A palm-sized six-rotor toy needs a cover that closes its body, caps its six motors and stiffens its arms, 100,000 a year. Measured from the floor and the craft's centre, it meets the belly shell's rim at 14.3 mm and holds down a 0.8 mm board whose top is at 15.1 mm, and which rings each motor out to 4.35 mm from its axis, with a 4 mm wide tab outboard that reaches 5.3 mm; the motors, 6 mm across, end at 18.1 mm on a 35 mm radius every 60°, each with a 1.9 mm nose round its shaft, under a propeller hub that starts at 19.5 mm and blades that sweep a 16.2 mm radius above 22.4 mm. Screws of 1.2 mm come up at 21.5 mm radius on each arm to 18.55 mm, a catch bar outboard of each motor, 4.3 mm long between posts, lies 5 mm from its axis with its underside at 15.9 mm, and the cover must stand a 50 N press on top and 23 N up from one motor in a landing.

A landing pushes one motor up and bends its arm, so stiffness leads to ABS, injection moulded in a polished tool. The canopy's wall is 0.9 mm. The arms' skirts grow to 1.5 mm at 27 mm from the centre, where a landing bends them most.

Each motor gets a turret with a 6.4 mm bore, 0.2 mm clear a side, and a roof 0.9 mm thick that takes the can's push. Its 2.4 mm hole passes the shaft and nose, and its face at 19 mm leaves the hub 0.5 mm.

A 3.1 mm boss at each screw has a 0.95 mm pilot, 4 mm deep, for the thread to form in. It presses on the board, and thin webs tie it to both skirts.

The screws are 13.5 mm inboard of the motors, so the tips could still open. A lug on each collar, 3.6 mm wide, hooks about 0.4 mm under the catch bar, with 0.2 mm of play.

The crown is 22.6 mm high at the centre and falls away outward, which keeps it about 2.5 mm below the blade tips.

The part in build123d (millimetres):

```python
"""Upper shell."""

import functools
import math
from build123d import *

ARMS = 6
ARM_STEP = 360 / ARMS
MOTOR_CIRCLE_R = 35
SEAM_Z = 14.3  # where the shells meet, and the board lies
DRAFT = 1
SLOPE = math.tan(math.radians(DRAFT))
UPPER_WALL = 0.9  # of the canopy; the turrets are thinner
CROWN_Z = 22.6
CROWN_R = 84
CEILING_Z = 21.4  # a flat inside the crown, for the ejector
SEAM_LINE = (16.7, (15.7, 6.9), (18, 5.8), (22, 4.75), (27, 3.9), (33, 3.1))
CREASE_LINE = (12.7, (12.2, 4.8), (14.7, 3.5), (19.5, 2.7), (26, 2.25), (33, 2))
SHOULDER_Z = (18.1, 18, 17.8, 17.3, 16.4, 15.2)  # top of the skirt, at the points of the seam line
SKIRT_WALLS = (0.9, 0.9, 1, 1.25, 1.5, 0.9)  # at the same points: thickest where a landing bends the arm most
SKIRT_LEAN = 2.5
SHOULDER_ROUND = 0.8
CREASE_ROUND = 0.6
CANOPY_ROUND = UPPER_WALL / 2  # inside the shoulders and creases
INSIDE_ROUND = 0.3
ROOT_ROUND = 0.25  # at the roots of bosses and webs
LIP_ROUND = 0.15  # inside the collars' lips, where the board's play leaves room for no more
COLLAR_R = 5
COLLAR_WALL = 0.5  # the lip round the board's ring
COLLAR_BLEND = ((-6.3, 3.5), (-4.2, 3.65), (-2.7, 4.15))  # an arc from the arm's skirt into the collar, from the motor's axis
COLLAR_EDGE_Z = 16.1
COLLAR_TOP_Z = 17.2
HUMP_Z = 16.5  # the collar rises toward its arm: its top's height on the motor's axis, and its slope
HUMP_TILT = 14
TURRET_R = 3.75
TURRET_TOP_Z = 19
RING_R = 2.6
RING_IN_R = 1.85
RING_TOP_Z = 19.4
POD_PLAY = 0.2  # a side, at cans and hoops: the shells shrink differently, and the board not at all
SHAFT_HOLE_D = 2.4
BOSS_CIRCLE_R = 21.5
BOSS_D = 3.1
PILOT_D = 0.95  # for a 1.2 thread-forming screw
PILOT_DEPTH = 4
WEB_T = 0.8  # ties each boss to both skirts
WEB_Z = 15.4
LUG_W = 3.6  # each collar's lug snaps under its hoop, above the board's tab
LUG_CATCH = 0.4
LUG_H = 0.6
LUG_LEAD = 0.25
LEDGE_Z = 5.3  # in the belly shell: what the foot's ears lie on, under each motor
HOOP_IN_R = 5  # a hoop is the belly shell's catch bar with its two posts
HOOP_OUT_R = 5.75  # leaves a bar that fills
HOOP_TOP_Z = 17
HOOP_BACK = 2.6  # beyond this, from the motor's axis, the collar stands back from the hoop
FOOT_EAR_T = 0.8
MOTOR_D = 6
MOTOR_L = 12
MOTOR_BOTTOM_Z = LEDGE_Z + FOOT_EAR_T
MOTOR_TOP_Z = MOTOR_BOTTOM_Z + MOTOR_L
BOARD_T = 0.8
BOARD_TOP_Z = SEAM_Z + BOARD_T
UP = (Align.CENTER, Align.CENTER, Align.MIN)


def polar(radius, angle):
    return radius * math.cos(math.radians(angle)), radius * math.sin(math.radians(angle))


def hollow(line, heights):
    """The points of one hollow, from the tip of the arm along +x to the tip of the next."""
    plan = [polar(line[0], ARM_STEP / 2), *line[1:]]
    near = [Vector(x, y, z) for (x, y), z in zip(plan, heights)]
    far = [Vector(p.X, -p.Y, p.Z).rotate(Axis.Z, ARM_STEP) for p in near[1:]]
    return near[::-1] + far


def hollow_curve(points):
    """A spline through a hollow's points; all share the seam's spacing, so that their lofts don't twist."""
    seam = hollow(SEAM_LINE, [0] * len(SEAM_LINE))
    run = [sum((b - a).length for a, b in zip(seam[:k], seam[1:])) for k in range(len(seam))]
    return Edge.make_spline(points, parameters=run)


def inset(points, distances):
    """A hollow's points, moved square to it into the body."""
    curve = hollow_curve(points)
    ways = [curve.tangent_at(p) for p in points]
    return [p + Vector(-w.Y, w.X).normalized() * d for p, w, d in zip(points, ways, distances)]


def star(points):
    """The closed outline of six hollows."""
    curves = [hollow_curve(points).rotate(Axis.Z, k * ARM_STEP) for k in range(ARMS)]
    tips = [Edge.make_line(a @ 1, b @ 0) for a, b in zip(curves, curves[1:] + curves[:1])]
    return Wire([edge for pair in zip(curves, tips) for edge in pair])


def both_ways(values):
    """Values at the points of the seam line, for a whole hollow."""
    return [*values[::-1], *values[1:]]


def seam_star(z, distance=0.0, walls=(0,) * len(SEAM_LINE)):
    """The seam's outline at a height, drawn in by a distance and by a wall at each point."""
    return star(inset(hollow(SEAM_LINE, [z] * len(SEAM_LINE)), [distance + wall for wall in both_ways(walls)]))


def crown_height(x, y):
    return CROWN_Z - CROWN_R + math.sqrt(CROWN_R ** 2 - x * x - y * y)


def pods():
    return PolarLocations(MOTOR_CIRCLE_R, ARMS)


def bosses():
    return PolarLocations(BOSS_CIRCLE_R, ARMS)


def turned(corners, rounds=()):
    """A body of revolution about z, from (radius, height) corners; rounds are (corner's number, radius)."""
    with BuildPart(mode=Mode.PRIVATE) as body:
        with BuildSketch(Plane.XZ) as profile:
            Polygon(*corners, align=None)
            for corner, radius in rounds:
                fillet(profile.vertices().sort_by_distance((*corners[corner], 0))[0], radius)
        revolve(axis=Axis.Z)
    return body.part


def beyond_back(body):
    """The part of a body of revolution that lies at a pod's hoop."""
    with BuildPart(mode=Mode.PRIVATE) as part:
        add(body)
        split(bisect_by=Plane.YZ.offset(HOOP_BACK), keep=Keep.TOP)
    return part.part


def blend(height, lean):
    """What rounds the corners between an arm and its collar, from the seam up or down; it leans in, and runs out in both."""
    with BuildPart(mode=Mode.PRIVATE) as body:
        for z in (0, height):
            near = [(x, y - abs(z) * math.tan(math.radians(lean))) for x, y in COLLAR_BLEND]
            far = [(x, -y) for x, y in near]
            with BuildSketch(Plane.XY.offset(SEAM_Z + z)):
                with BuildLine():
                    ThreePointArc(*far)
                    Line(far[-1], near[-1])
                    ThreePointArc(*near[::-1])
                    Line(near[0], far[0])
                make_face()
        loft(ruled=True)
    return body.part


def canopy(wall):
    """The crowned star with its skirt and sloping flanks; with a wall, the room inside it."""
    lean = math.tan(math.radians(SKIRT_LEAN))
    plan = [polar(CREASE_LINE[0], ARM_STEP / 2), *CREASE_LINE[1:]]
    shoulder = hollow(SEAM_LINE, [z - 0.45 * wall for z in SHOULDER_Z])
    skirt = [t if wall else 0 for t in SKIRT_WALLS]
    shoulder = inset(shoulder, [t + lean * (p.Z - SEAM_Z) for p, t in zip(shoulder, both_ways(skirt))])
    crease = inset(hollow(CREASE_LINE, [crown_height(*p) - wall for p in plan]), [0.5 * wall] * len(shoulder))
    past = [c + (c - s) * 0.4 for s, c in zip(shoulder, crease)]  # the flanks run on through the crown
    lines = [seam_star(SEAM_Z, walls=skirt), star(shoulder), star(past), star([Vector(p.X, p.Y, CROWN_Z + 3) for p in past])]
    with BuildPart(mode=Mode.PRIVATE) as body:
        add(Solid.make_loft(lines, ruled=True))
        with Locations((0, 0, CROWN_Z - CROWN_R)):
            Sphere(CROWN_R - wall, rotation=(0, 90, 0), mode=Mode.INTERSECT)
        along = lambda: body.edges().filter_by(lambda e: e.length > 20).sort_by(Axis.Z)
        fillet(along()[ARMS:2 * ARMS], CANOPY_ROUND if wall else SHOULDER_ROUND)
        fillet(along()[-ARMS:], CANOPY_ROUND if wall else CREASE_ROUND)
    return body.part


def turret():
    """The stepped cap over a motor, blended into its arm. Behind the hoop its collar stands back, and carries the lug."""
    lean, back, nose = 2 * SLOPE, HOOP_IN_R - POD_PLAY, HOOP_IN_R + LUG_CATCH
    with BuildPart(mode=Mode.PRIVATE) as lug:
        add(turned([(TURRET_R, BOARD_TOP_Z), (nose - LUG_LEAD, BOARD_TOP_Z), (nose, BOARD_TOP_Z + LUG_LEAD), (nose - lean / 2, BOARD_TOP_Z + LUG_H),
                    (TURRET_R, BOARD_TOP_Z + LUG_H)]))
        with BuildSketch(Plane.XY.offset(BOARD_TOP_Z)):
            Rectangle(2 * nose, LUG_W, align=(Align.MIN, Align.CENTER))
        extrude(amount=LUG_H, taper=DRAFT, mode=Mode.INTERSECT)
    with BuildPart(mode=Mode.PRIVATE) as hump:
        with Locations((0, 0, SEAM_Z)):
            Cone(COLLAR_R - 0.1, COLLAR_R - 0.3, TURRET_TOP_Z - SEAM_Z, align=UP)
        split(bisect_by=Plane(Location((0, 0, HUMP_Z), (0, HUMP_TILT, 0))), keep=Keep.BOTTOM)
        fillet(hump.faces().sort_by(Axis.Z)[-1].edges(), 0.6)
    with BuildPart(mode=Mode.PRIVATE) as body:
        add(turned([(0, SEAM_Z), (COLLAR_R, SEAM_Z), (COLLAR_R - lean, COLLAR_EDGE_Z), (TURRET_R + lean, COLLAR_TOP_Z),
                    (TURRET_R, TURRET_TOP_Z), (RING_R, TURRET_TOP_Z), (RING_R - lean, RING_TOP_Z), (RING_IN_R + lean, RING_TOP_Z),
                    (RING_IN_R, TURRET_TOP_Z), (0, TURRET_TOP_Z)], [(2, 0.7), (3, INSIDE_ROUND), (4, 0.35), (6, 0.25), (7, 0.25)]))
        add([hump.part, blend(1.6, 20)])
        add(beyond_back(turned([(back + lean / 2, SEAM_Z), (HOOP_OUT_R, SEAM_Z), (HOOP_OUT_R, HOOP_TOP_Z), (back - lean, HOOP_TOP_Z)])), mode=Mode.SUBTRACT)
        add(lug.part)
    return body.part


@functools.cache
def upper_skin():
    """The upper shell's outside: the canopy, and a turret over each motor."""
    with BuildPart(mode=Mode.PRIVATE) as skin:
        add(canopy(0))
        with pods():
            add(turret())
    return skin.part


def at_boss_root(edge):
    """Whether an edge lies where a boss or its web meets the canopy, or the one meets the other."""
    middle = edge @ 0.5
    p = middle.rotate(Axis.Z, -ARM_STEP * round(math.degrees(math.atan2(middle.Y, middle.X)) / ARM_STEP))
    along, straight = p.X - BOSS_CIRCLE_R, edge.geom_type == GeomType.LINE
    return not straight and p.Z > WEB_Z - 0.05 and abs(along) < BOSS_D / 2 + 0.1 and math.hypot(along, p.Y) > BOSS_D / 2 - 0.2


@functools.cache
def upper_room():
    """All that is hollow in the upper shell: the canopy's inside round its bosses and webs, the motor sockets, the room under each lug."""
    inner, thick, bore, hole = COLLAR_R - COLLAR_WALL, TURRET_R - 0.15, MOTOR_D / 2 + POD_PLAY, SHAFT_HOLE_D / 2
    socket = turned([(0, SEAM_Z), (inner + 0.03, SEAM_Z), (inner, BOARD_TOP_Z), (thick, BOARD_TOP_Z), (thick - 0.02, COLLAR_EDGE_Z - 0.3),
                     (bore + 0.03, COLLAR_TOP_Z - 0.6), (bore, MOTOR_TOP_Z), (hole + 0.02, MOTOR_TOP_Z), (hole, TURRET_TOP_Z), (0, TURRET_TOP_Z)],
                    [(2, LIP_ROUND), (4, INSIDE_ROUND), (6, INSIDE_ROUND)])
    root, floor = crown_height(BOSS_CIRCLE_R - BOSS_D, 0), BOARD_TOP_Z + PILOT_DEPTH
    with BuildPart(mode=Mode.PRIVATE) as boss:
        with BuildSketch(Plane.XY.offset(WEB_Z)):
            Rectangle(WEB_T, 2 * COLLAR_R)
            Rectangle(BOSS_D, BOSS_D - 1, mode=Mode.SUBTRACT)
        extrude(amount=root - WEB_Z, taper=-DRAFT / 2)
        add(turned([(PILOT_D / 2 + 0.2, BOARD_TOP_Z), (BOSS_D / 2 - 0.07, BOARD_TOP_Z), (BOSS_D / 2, root), (0, root), (0, floor),
                    (PILOT_D / 2 - 0.03, floor), (PILOT_D / 2, BOARD_TOP_Z + 0.3)], [(5, INSIDE_ROUND)]))
    with BuildPart(mode=Mode.PRIVATE) as notch:
        with BuildSketch(Plane.XY.offset(SEAM_Z)):
            with Locations((HOOP_BACK - 0.1, 0)):
                Rectangle(HOOP_OUT_R - HOOP_BACK + 0.3, 2 * COLLAR_R, align=(Align.MIN, Align.CENTER))
        extrude(amount=BOARD_T, taper=3)
    with BuildPart(mode=Mode.PRIVATE) as room:
        add(canopy(UPPER_WALL))
        split(bisect_by=Plane.XY.offset(CEILING_Z), keep=Keep.BOTTOM)
        with pods():
            add(socket)
            add(notch.part)
        with bosses():
            add(boss.part, mode=Mode.SUBTRACT)
        fillet(room.edges().filter_by(at_boss_root), ROOT_ROUND)
    return room.part


with BuildPart() as shell:
    add(upper_skin())
    add(upper_room(), mode=Mode.SUBTRACT)

result = shell.part
```
